- 1,600 a year, eight to a pallet shuttle.
- Keeps a lifting part upright while ramps raise and lower it; one design serves two places.
- Heights are from the rod's foot, which stands on an 8 mm steel plate that can be reached from below.
- Place A: a bronze bush of 16.25 mm bore works between 32 and 96. A 6 mm plate with a 16 mm hole steadies the top, from 97 to 103. Side force up to 0.5 kN.
- Place B: the same bush works between 2 and 61. The top is free and carries a small sensor on a foot at 103. Side force up to 0.3 kN.
- Slow strokes of up to 40 mm, in dust, with little lubrication.

A bronze bush in dust wants a hard, smooth partner, so I buy hardened and ground 16 mm shafting and cut it to 103 mm. The running surface then needs no work of ours. Only the ends are faced and tapped.

The foot has an M8 thread 14 deep for a screw through the plate. The top has an M4 thread 9 deep for the sensor. Rods in place A leave it empty, so one piece serves both places.

Bending is small. In place B the rod stands free: 0.3 kN at about 49 mm is 15 N m, or roughly 40 MPa at the foot. In place A it is held at both ends, and 0.5 kN at mid-span gives less.

The top edge has a 1 mm chamfer, so that bush and plate slip over it.

The model, in CadQuery:

```python
"""Guide rod."""

import cadquery as cq

ROD_D = 16
ROD_L = 103
PITCH = {3: 0.5, 4: 0.7, 5: 0.8, 6: 1, 8: 1.25, 10: 1.5, 12: 1.75}


def tap(body, face, size, depth):
    """A blind thread, drilled three pitches deeper."""
    body = body.faces(face).workplane(origin=(0, 0, 0)).hole(size, depth)
    return (
        body.faces(face)
        .workplane(origin=(0, 0, 0))
        .hole(round(size - PITCH[size], 1), depth + 3 * PITCH[size])
    )


rod = (
    cq.Workplane("XY")
    .circle(ROD_D / 2)
    .extrude(ROD_L)
    .faces("<Z")
    .chamfer(0.3)
    .faces(">Z")
    .chamfer(1)
)
rod = tap(rod, "<Z", 8, 14)
rod = tap(rod, ">Z", 4, 9)

result = rod
```
